This plate closes the hub of an eight-armed camera drone and carries its upper equipment. Positions are in mm from the hub's centre; the nose is toward −y.

- Below: 16 arm clamps, at radii 58 and 101 on eight radii 45° apart, one along the nose. Each closes by two M3 bolts, 31 apart across the radius. Outer clamps reach radius 106.
- Full thrust pushes each outer clamp up with 240 N and pulls the inner one down with 219 N.
- Above, on M3 screws: battery posts at (±25, −86) and (±25, 25), a mast at (0, 82); on a 2.9 mm tapping screw, an aerial holder at (−56, 56).
- Flight controller on rubber isolators with 4 mm necks, grooved for 2 mm, at (±13, −91) and (±13, −25).
- Battery leads in grommets with 9.5 mm necks, grooved for 2 mm, at (−65.2, −41.1) and (−75.2, −17.1).
- Signal leads rise within 16 of the centre. The buyer wants spare cable ways on both sides.
- Aerials stand close by. Dry outdoor use; 20 a year.

Everything here bolts to or buttons into one flat face, so the part is a routed sheet. Phenolic laminate does not screen the aerials, and costs less than carbon. The isolators' and grommets' grooves set the thickness at 2 mm.

An octagon 220 mm across its flats turns one flat to each arm and leaves 4 mm beyond the outer clamps. Shallow notches take off the corners, and 5 mm radii round the outline.

Each clamp bolt has its own 3.2 mm hole, 32 in all, so the clamp forces enter the plate right at the clamps. Six more such holes take the posts, mast and aerial holder.

A 44 mm opening in the middle passes the signal leads with 6 mm to spare all round. Eight 9.5 mm ways lie in two groups, left and right: two for the battery leads, six for the buyer. I leave out further windows, so that the sheet stays whole between the clamps.

The model, in build123d:

```python
"""Top plate."""

import math
from build123d import *

PLATE = 2
M3_CLEAR = 3.2
CLAMP_BOLTS = 31
ARM_COUNT = 8
NOSE = -90
ARM_STEP = 360 / ARM_COUNT
ARM_ANGLES = [NOSE + k * ARM_STEP for k in range(ARM_COUNT)]
WEDGE_ANGLES = [a + ARM_STEP / 2 for a in ARM_ANGLES]
HUB_R, HUB_NOTCH_AT, HUB_NOTCH_R, HUB_CORNER = 110, 124, 16, 5  # outline
HUB_HOLE_D = 44
CLAMP_RINGS = (58, 101)
WAY_AT, WAY_SIDE, WAY_D = 76, 13, 9.5  # cable ways, in pairs between neighbouring arms
WAY_WEDGES = (1, 2, 5, 6)
STANDOFFS = [(x, y) for x in (-25, 25) for y in (-86, 25)]
CONTROLLER_Y = -58
ISOLATORS = [(x, CONTROLLER_Y + y) for x in (-13, 13) for y in (-33, 33)]
ISOLATOR_NECK = 4
AERIAL_AT = (-56, 56)
MAST_Y = 82


def polar(radius, angle, side=0):
    """The point at that radius and angle, moved sideways by side."""
    a = math.radians(angle)
    return radius * math.cos(a) - side * math.sin(a), radius * math.sin(a) + side * math.cos(a)


def drilled(points, d, depth=None, plane=Plane.XY):
    """Cutters for holes at points of a plane: through, or depth deep below it."""
    start, length = (-200, 400) if depth is None else (-depth, depth)
    return [Solid.make_cylinder(d / 2, length, Plane(plane.from_local_coords((x, y, start)), z_dir=plane.z_dir)) for x, y in points]


HUB_BOLT_HOLES = [polar(r, a, s * CLAMP_BOLTS / 2) for a in ARM_ANGLES for r in CLAMP_RINGS for s in (-1, 1)]
HUB_WAYS = [polar(WAY_AT, WEDGE_ANGLES[k], s * WAY_SIDE) for k in WAY_WEDGES for s in (-1, 1)]


def hub_outline():
    with BuildSketch() as outline:
        RegularPolygon(HUB_R, ARM_COUNT, major_radius=False, rotation=ARM_STEP / 2)
        with Locations(*[polar(HUB_NOTCH_AT, a) for a in WEDGE_ANGLES]):
            Circle(HUB_NOTCH_R, mode=Mode.SUBTRACT)
        fillet(outline.vertices(), HUB_CORNER)
        Circle(HUB_HOLE_D / 2, mode=Mode.SUBTRACT)
    return outline.sketch


TOP_PLATE_SCREWS = STANDOFFS + [(0, MAST_Y), AERIAL_AT]

with BuildPart() as plate:
    extrude(hub_outline(), PLATE)
    add(drilled(HUB_BOLT_HOLES + TOP_PLATE_SCREWS, M3_CLEAR), mode=Mode.SUBTRACT)
    add(drilled(HUB_WAYS, WAY_D), mode=Mode.SUBTRACT)
    add(drilled(ISOLATORS, ISOLATOR_NECK), mode=Mode.SUBTRACT)

result = plate.part
```
